Please design the compound gear that passes torque to the output stage of a small greased gearbox. It turns freely on a fixed 2 mm steel pin. Heights are from the case's joint plane.

A nylon gear drives it: 17 teeth, module 0.5, 20 degrees, shift +0.1, teeth from 1.2 to 5.25. It drives an acetal gear: 31 teeth, shift −0.2, tip radius 8.15, from 5.4 to 7.8. Both turn on an axis 11.15 away, which play can open to 11.35. Another gear on the same pin ends at 2.95, and the case wall is at 8.2. The motor's pinion passes underneath and reaches up to 2.63.

At stall it carries 0.05 N m; it runs at about 440 rpm. 40,000 a year.

At module 0.5 an axis distance of 11.15 suits pairs of 45 teeth, which have 11.25 between pitch circles, and the missing 0.1 allows for the play that opens the mesh. So the wheel has 28 teeth against the 17, and the pinion 14 against the 31.

Acetal, injection moulded in one piece, runs well on a steel pin and against the nylon driver. The output gear is acetal too; that mesh is the slowest in the box and relies on grease.

The wheel spans 3.1 to 5.0. That clears the motor's pinion below by 0.47 and the output gear above by 0.4. The pinion goes on to 8.05, leaving 0.15 end play at the wall, and covers the output gear's full 2.4 width. Its teeth carry 0.05 N m / 3.5 mm = 14 N. With the axes 11.35 apart, one tooth takes all of it with a lever of up to 0.8 on a root 0.72 thick, not counting its radii, and 2.4 wide: 14 N x 0.8 mm / 0.21 mm³ = 53 MPa. Acetal yields at about 65, so the teeth hold a stall, with little to spare. At that stress the roots can't have sharp corners, where acetal cracks first, so those of wheel and pinion have a 0.1 radius. It rises less than 0.1 from the root, and the mating tips stay 0.125 away.

The bore is 2.12, with a 0.3 lead-in at the wheel end for assembly over the pin.

CAD program (CadQuery, mm):

```python
"""Third gear."""

import math
import cadquery as cq

GEAR_PLAY = 0.12
LEAD_IN = 0.3  # at the bore's wheel end
PIN_D = 2
MODULE, PRESSURE_ANGLE = 0.5, 20
TOOTH = (1, 1.45, 0.16)  # addendum, dedendum and thinning for backlash, in modules
ROOT_R = 0.1  # acetal cracks from sharp roots; stays below the mating tips, which clear the root by 0.125
STAGES = ((9, 36, 0.5), (17, 28, 0.1), (14, 31, 0.2))  # pinion, wheel and profile shift
THIRD_Z = (3.1, 5, 8.05)


def polar(radius, angle):
    return radius * math.cos(angle), radius * math.sin(angle)


def half_tooth(radius, teeth, module, shift, thinning):
    """Half the angle that an involute tooth takes up at that radius."""
    pressure = math.radians(PRESSURE_ANGLE)
    at = math.acos(min(module * teeth / 2 * math.cos(pressure) / radius, 1))
    return (math.pi / 2 + 2 * shift * math.tan(pressure) - thinning) / teeth + math.tan(pressure) - pressure - math.tan(at) + at


def spur_gear(teeth, module, shift, low, top):
    """An involute wheel with a tooth on +X, between two heights."""
    pitch, (addendum, dedendum, thinning) = module * teeth / 2, TOOTH
    root, tip = pitch - module * (dedendum - shift), pitch + module * (addendum + shift)
    foot = max(pitch * math.cos(math.radians(PRESSURE_ANGLE)), root + 0.1 * module)
    flank = [(r, half_tooth(r, teeth, module, shift, thinning)) for r in (foot, (2 * foot + tip) / 3, tip)]
    step = 2 * math.pi / teeth
    half_foot = flank[0][1]
    outline = cq.Workplane("XY", origin=(0, 0, low)).moveTo(*polar(foot, -half_foot))
    for k in range(teeth):
        a = k * step
        rise, fall = ([polar(r, a + way * half) for r, half in flank] for way in (-1, 1))
        outline = (
            outline.threePointArc(rise[1], rise[2])
            .lineTo(*fall[2])
            .threePointArc(fall[1], fall[0])
            .lineTo(*polar(root, a + half_foot))
            .lineTo(*polar(root, a + step - half_foot))
            .lineTo(*polar(foot, a + step - half_foot))
        )
    return (
        outline.close()
        .extrude(top - low)
        .edges("|Z")
        .filter(lambda e: math.hypot(e.Center().x, e.Center().y) < root + 0.01)  # two root corners to a tooth
        .fillet(ROOT_R)
    )


low, step, top = THIRD_Z
wheel = spur_gear(STAGES[1][1], MODULE, -STAGES[1][2], low, step)
pinion = spur_gear(STAGES[2][0], MODULE, STAGES[2][2], step, top)

result = (
    wheel.union(pinion)
    .faces(">Z")
    .workplane(origin=(0, 0, top))
    .hole(PIN_D + GEAR_PLAY)
    .faces("<Z")
    .edges(cq.selectors.NearestToPointSelector((0, 0, low)))
    .chamfer(LEAD_IN)
)
```
